Between a worn lifting frame and the wearer's upper back lies a stiff plastic plate. It needs a cushion on its front. Heights count from the plate's lower edge, widths from its middle.

- The plate is 120 mm wide up to 104 mm, and widens above that. Its lower corners are rounded by 20 mm.
- It has four windows, two on each side, from 14 to 46 mm off the middle: at heights from 14 to 58 and from 70 to 116.
- Three countersunk screws hold it: one in the middle at 64, and two at 151, 30 mm to each side. They must be covered.
- Shoulder straps are stitched on from 63 mm outward, at 167 and above. The straps themselves lie on the plate from 149 up, and their inner edges lean in from 58 mm there to 52 at 172. Keep clear of straps and seams.
- At the strongest lift the frame pushes with 640 N, centred near 150.
- The wearer sweats in a jacket all shift, so air should get through.
- The cushion may add about 5 mm.
- 20 a year.

Air and pressure decide the material. Foam would close up and hold sweat, so I use 5 mm spacer fabric, whose open core lets air pass along the back. It is cut flat by laser and bonded to the plate, with adhesive right out to the pad's edges but none over the windows, so that these stay open to the core.

The pad is 108 mm wide, which leaves 6 mm of plate bare on each side and keeps its edge 9 mm inside the strap seams. It is 172 mm high, from the plate's lower edge to 21 mm above the upper screws, so all three heads are covered.

Spread evenly, 640 N over 108 × 172 mm is 34 kPa, but such a push would be centred at 86. The real one comes in at 150, 22 mm below the pad's top edge, and can spread evenly over the top 44 mm only: 640 N over 108 × 44 mm is 135 kPa, about four times as much. The sewn ends of the straps will take a share of that, but I don't know how much. At such a pressure this fabric goes flat too, and lets air pass there again only after the lift. How it feels has to be tried on people, beginning with light lifts.

The corners are rounded by 20 mm, since a square corner of fabric is the first thing to peel. Square upper corners would also run into the shoulder straps. Rounded, they clear these by 2 mm, so the pad has to be centred on the plate before it is pressed down.

The part in build123d (millimetres):

```python
"""Back pad, drawn flat: x runs across from the plate's middle, y up from its lower edge.

The heights in BACK_PAD count from the floor; the plate's lower edge lies at 1256."""

import math
from functools import cache
from build123d import *

PAD_T = 5
BACK_PAD = (108, 1256, 1428)


def sin(degrees):
    return math.sin(math.radians(degrees))


def tan(degrees):
    return math.tan(math.radians(degrees))


def outline(*corners, chamfers=False):
    """A face through corners (x, y) or (x, y, size); size is the corner's radius, or its chamfer."""
    points, edges, ends = [Vector(c[0], c[1]) for c in corners], [], []
    for k, corner in enumerate(corners):
        here = points[k]
        back, on = (points[k - 1] - here).normalized(), (points[(k + 1) % len(points)] - here).normalized()
        size, half = corner[2] if len(corner) > 2 else 0, back.get_angle(on) / 2
        cut = size if chamfers or not size else size / tan(half)
        ends.append((here + back * cut, here + on * cut))
        if size and chamfers:
            edges.append(Edge.make_line(*ends[-1]))
        elif size:
            edges.append(Edge.make_three_point_arc(ends[-1][0], here + (back + on).normalized() * (size / sin(half) - size), ends[-1][1]))
    edges += [Edge.make_line(a[1], b[0]) for a, b in zip(ends, ends[1:] + ends[:1]) if (a[1] - b[0]).length > 1e-6]
    face = Face(Wire(edges))
    return face if face.normal_at().Z > 0 else -face


def prism(shape, plane, start, end, mode=Mode.ADD):
    """Extrudes a flat shape, laid on the plane, between two heights over it."""
    add([Solid.extrude(plane.offset(start) * face, plane.z_dir * (end - start)) for face in shape.faces()], mode=mode)


def back_pad_blank():
    wide, low, top = BACK_PAD
    return outline((-wide / 2, 0, 20), (wide / 2, 0, 20), (wide / 2, top - low, 20), (-wide / 2, top - low, 20))


@cache
def make_back_pad():
    with BuildPart() as pad:
        prism(back_pad_blank(), Plane.XY, 0, PAD_T)
    return pad.part


result = make_back_pad()
```
